Design the lid of a leakproof food box. It must latch to the tub on all four sides and release by finger, with 30 N at most, about 1,800 times. The budget allows no assembly beyond fitting the seal.

Heights are from the table, insets from the tub's flange, 125 × 92 mm, R19 corners:

- Tub lip: inset 3.45 to 4.85, crest at 64.8, centring ribs out to 2.5.
- Flange top: 59.85.
- Catches: lower edge at 55.5, 1.2 mm outside the flange, hollow behind. They stand out 2.8 mm and take hooks up to 65 mm long on long sides, 41 on short.
- Seal: hollow silicone ring, 3.9 × 5.3 mm, centred on the lip, squeezed 1.5 mm, removable for washing.

Each side may be pulled with 47 N. Another box's foot, 95 × 62 mm, stands on top with 20 N. Expect −20 °C and dishwashers; food contact applies. Yearly need: 500,000.

With no money for assembly, the latches have to be moulded with the lid. That points to polypropylene, injection moulded in one shot, because it makes a lasting hinge.

Each flap hangs on a web 0.35 mm thick, plumb over the catch's edge, so the pull is plain tension. The short side's web is 52 − 20 = 32 mm wide and carries 47 / (32 × 0.35) = 4.2 MPa. The slot in its middle steers the melt fronts away from the hinge.

The flap bows out round the catch as a spring and flares at its tip for the finger. A bead on its hook snaps up behind the catch.

The groove's roof is at 68.6 mm, which gives the 1.5 mm squeeze. Its walls close from 3.9 to 3.6 mm and pinch the ring; a notch lets it be picked out. Stops end at 60 mm, 0.15 mm above the flange, so a stack cannot crush the seal.

The panel is sunk 3.5 mm to hold the next box's foot.

CAD program (CadQuery, mm):

```python
"""Lid."""

import cadquery as cq
from math import radians, tan

LENGTH, WIDTH, CORNER, HEIGHT = 125, 92, 19, 70
WALL, DRAFT, BLEND, SMALL_BLEND = 1.4, 1, 0.4, 0.25
RIM_WIDTH, RIM_ROUND = 7.5, 2.5
SKIRT_Z, SKIRT_INSET = HEIGHT - 9, 0.4
PANEL_Z, PANEL_ROUND = HEIGHT - 3.5, 1.4
FIELD_LENGTH, FIELD_WIDTH, FIELD_CORNER, FIELD_DEPTH = 88, 52, 12, 0.2
GROOVE_OUT, GROOVE_IN, ROOF_Z = 2.2, RIM_WIDTH - WALL, HEIGHT - WALL
PLUG_Z = SKIRT_Z - 1  # lower edge of the inner skirt and of the stops
STOP_INSET = 1.1
NOTCH_WIDTH, NOTCH_HEIGHT = 8, 4
HINGE_Z, LEDGE = HEIGHT - RIM_ROUND, 1.2
WEB, WEB_LAND, COVE, SLOT_ROUND = 0.35, 1.5, 0.6, 0.5
MOULDED = 110  # the flaps are moulded raised, so that the hooks' beads strip off the core
LONG_FLAP, SHORT_FLAP = (83, 65, 30), (52, 41, 20)
DROP, NECK = 24.5, 1.8  # from the web to the tip, and to the start of the free edge
FLAP_ROWS = [(0, WEB / 2, -WEB / 2), (1.5, 1.3, 0.3), (6, 3.2, 2), (10, 2.35, 1.1),
             (15, 0, -1.4), (20, 1.4, -0.1), (25.5, 5, 3.3)]
FLAP_TANGENTS = [(0, -1), (0.6, -0.8)]  # at the web and at the tip
FLAP_EDGE = [(0.95, 0.38), (0.84, 0.59), (0.61, 0.79), (0.31, 0.95), (0, 1)]
SIDES = {"rear flap": (0, WIDTH / 2, LONG_FLAP), "left flap": (90, LENGTH / 2, SHORT_FLAP),
         "front flap": (180, WIDTH / 2, LONG_FLAP), "right flap": (270, LENGTH / 2, SHORT_FLAP)}
CATCH_Z = HEIGHT - 14.5
CATCH_EDGE = LEDGE
HOOK_TIP, HOOK_CREST, HOOK_ROOT = -1.05, -0.05, 2.4
BEAD, BEAD_ROUND = 0.8, 0.5  # it rises behind the catch by four times what the lid can sink
NOSE, TIP_THICK = 0.2, 0.4


def profile(*corners):
    """A section through corners (x, y), or (x, y, radius) where they are rounded."""
    points = [corner[:2] for corner in corners]
    section = cq.Sketch().polygon(points + points[:1])
    for x, y, radius in (corner for corner in corners if len(corner) == 3):
        section = section.vertices(cq.selectors.NearestToPointSelector((x, y, 0))).fillet(radius).reset()
    return section


def rounded(length, width, corner):
    """A rectangle with round corners."""
    return cq.Sketch().rect(length, width).vertices().fillet(corner).reset()


def slab(inset, start, end, taper=DRAFT, edge=0):
    """The outline so far inside the rim, drawn from one height to another with a taper and a rounded far edge."""
    body = (
        cq.Workplane(cq.Plane((0, 0, start), (1, 0, 0), (0, 0, 1 if end > start else -1)))
        .placeSketch(rounded(LENGTH - 2 * inset, WIDTH - 2 * inset, CORNER - inset))
        .extrude(abs(end - start), taper=taper)
    )
    if edge:
        body = body.faces(">Z" if end > start else "<Z").edges().fillet(edge)
    return body


def ring(outer, inner, start, end, taper=DRAFT, edge=0):
    """A rib or groove between two insets, which narrows toward its end."""
    body = slab(outer, start, end, taper).cut(
        slab(inner - abs(end - start) * tan(radians(taper)), end, start, taper))
    if edge:
        body = body.faces(">Z" if end > start else "<Z").edges().fillet(edge)
    return body


def cross(long, short):
    """The middle stretch of the long and of the short sides."""
    return (
        cq.Workplane().rect(long, WIDTH).extrude(HEIGHT)
        .union(cq.Workplane().rect(LENGTH, short).extrude(HEIGHT))
    )


def flow_slot(length):
    """The slot that parts a web, from its root; the round corners lie in the ledge and the flap."""
    return (
        cq.Workplane()
        .box(length, 2 * RIM_WIDTH, WEB_LAND + 2 * SLOT_ROUND)
        .edges("|Y").fillet(SLOT_ROUND)
        .translate((0, 0, -WEB_LAND / 2))
    )


def flap_section(x):
    """The section of a flap, from its web to beyond the tip, ready to extrude from x."""
    outer, inner = ([(row[face], -row[0]) for row in FLAP_ROWS] for face in (1, 2))
    return (
        cq.Workplane("YZ", origin=(x, 0, 0))
        .spline(outer, tangents=FLAP_TANGENTS, scale=False)
        .lineTo(*inner[-1])
        .spline(inner[::-1], tangents=[(-y, -z) for y, z in FLAP_TANGENTS[::-1]], scale=False)
        .close()
    )


def make_flap(width, hook_length):
    """A flap, hanging from the end of its web: x along the hinge, y outward."""
    # Curved free edge, rounded
    half = [(width / 2, -NECK)] + [(x * width / 2, -z * DROP) for x, z in FLAP_EDGE]
    outline = (
        cq.Workplane("XZ")
        .spline(half + [(-x, z) for x, z in half[-2::-1]], tangents=[(0, -1), (0, 1)], scale=False)
        .close()
        .extrude(DROP, both=True)
    )
    # It grows smoothly out of the web, bows round the flange as the latch's spring, and flares out as a finger grip
    flap = flap_section(-width).extrude(2 * width).intersect(outline)
    flap = flap.edges().filter(lambda edge: edge.Center().z < -2 * NECK).fillet(BLEND)
    # Neck
    above = cq.Workplane().box(2 * width, DROP, DROP, centered=(True, True, False)).translate((0, 0, -NECK))
    flap = flap.union(flap_section(0).extrude(width / 2, both=True).intersect(above))
    # Hook rib: a seat under the catch, a bead behind it and a nose
    heel = NOSE + TIP_THICK + (CATCH_EDGE - HOOK_TIP) * tan(radians(MOULDED - 90 + 3 * DRAFT))
    seat_z = CATCH_Z - HINGE_Z + WEB_LAND
    hook = (
        cq.Workplane("YZ", origin=(0, -LEDGE, seat_z))
        .placeSketch(profile((HOOK_ROOT, 0), (CATCH_EDGE, 0, SMALL_BLEND), (HOOK_CREST, BEAD, BEAD_ROUND),
                             (HOOK_TIP, -NOSE, SMALL_BLEND), (HOOK_TIP, -NOSE - TIP_THICK, SMALL_BLEND),
                             (CATCH_EDGE + BLEND, -heel)))
        .extrude(hook_length / 2, both=True)
    )
    # The rib's two roots on the flap, above and below
    return (
        flap.union(hook)
        .edges()
        .filter(lambda edge: abs(edge.Length() - hook_length) < 0.01
                and (edge.Center().y > BLEND or edge.Center().z < seat_z - 1))
        .fillet(BLEND)
    )


def make_hinged_flap(size):
    """A ledge, its web and the flap, from the web's root."""
    width, hook_length, slot_length = size
    # The ledge runs into the web without a notch: a crown outside, a cove inside
    ledge = (
        cq.Workplane("YZ")
        .moveTo(WEB / 2, 0)
        .ellipseArc(LEDGE + RIM_ROUND + WEB / 2, RIM_ROUND - 0.05, 0, 90)
        .lineTo(-LEDGE - STOP_INSET, COVE)
        .lineTo(-WEB / 2 - COVE, COVE)
        .tangentArcPoint((-WEB / 2, 0), relative=False)
        .close()
        .extrude(width / 2, both=True)
    )
    web = cq.Workplane().box(width, WEB, WEB_LAND, centered=(True, True, False)).translate((0, 0, -WEB_LAND))
    flap = make_flap(width, hook_length).translate((0, 0, -WEB_LAND))
    return ledge.union(web).union(flap).cut(flow_slot(slot_length))


# Outer skirt; behind the flaps it steps in, and over the hooks it reaches down as a stop on the flange
skirt_top = HINGE_Z - SKIRT_INSET
lid = (
    slab(SKIRT_INSET, skirt_top, SKIRT_Z, edge=BLEND)
    .cut(cross(LONG_FLAP[0] + BLEND, SHORT_FLAP[0] + BLEND))
    .union(slab(STOP_INSET, skirt_top, SKIRT_Z))
    .union(slab(STOP_INSET, skirt_top, PLUG_Z, edge=SMALL_BLEND).intersect(cross(LONG_FLAP[1], SHORT_FLAP[1])))
)
# Rim and inner skirt
lid = (
    lid.union(slab(0, HINGE_Z, HEIGHT, edge=RIM_ROUND - 0.1))
    .union(slab(0, HINGE_Z, HINGE_Z - SKIRT_INSET, 45))
    .union(slab(GROOVE_IN - 1, SKIRT_Z, PLUG_Z))
)
# Sunken panel; its field is a shallow step, without the matt grain round it
lid = lid.cut(slab(RIM_WIDTH, HEIGHT, PANEL_Z, edge=PANEL_ROUND))
lid = lid.newObject(lid.faces(">Z").val().innerWires()[0].Edges()).fillet(RIM_ROUND - 0.5)
field = (
    cq.Workplane(cq.Plane((0, 0, PANEL_Z), (1, 0, 0), (0, 0, -1)))
    .placeSketch(rounded(FIELD_LENGTH, FIELD_WIDTH, FIELD_CORNER))
    .extrude(FIELD_DEPTH, taper=45)
)
lid = lid.cut(field)
# Gasket groove, and the hollow under the panel
lid = (
    lid.cut(ring(GROOVE_OUT, GROOVE_IN, PLUG_Z, ROOF_Z, edge=BLEND))
    .cut(slab(RIM_WIDTH - 0.2, PLUG_Z, PANEL_Z - WALL, edge=2 * BLEND))
)
skirt_end = max(lid.faces("<Z").vals(), key=lambda face: face.Area())
lid = lid.newObject(skirt_end.Edges()).fillet(BLEND)
# A notch in the inner skirt, to pick the gasket out
notch = (
    cq.Workplane("XZ", origin=(0, WIDTH / 2 - GROOVE_IN, PLUG_Z))
    .ellipse(NOTCH_WIDTH / 2, NOTCH_HEIGHT)
    .extrude(2, both=True)
)
lid = lid.cut(notch)
for turn, reach, size in SIDES.values():
    # The rim is hollowed under each ledge
    hollow = (
        cq.Workplane("YZ", origin=(0, reach, HINGE_Z))
        .placeSketch(profile((-STOP_INSET, -SKIRT_INSET), (-STOP_INSET, COVE, COVE),
                             (LEDGE, COVE), (LEDGE, -SKIRT_INSET)))
        .extrude(size[0] / 2, both=True)
    )
    hinged = make_hinged_flap(size).translate((0, reach + LEDGE, HINGE_Z))
    lid = (
        lid.cut(hollow.rotate((0, 0, 0), (0, 0, 1), turn))
        .union(hinged.rotate((0, 0, 0), (0, 0, 1), turn))
    )

result = lid
```
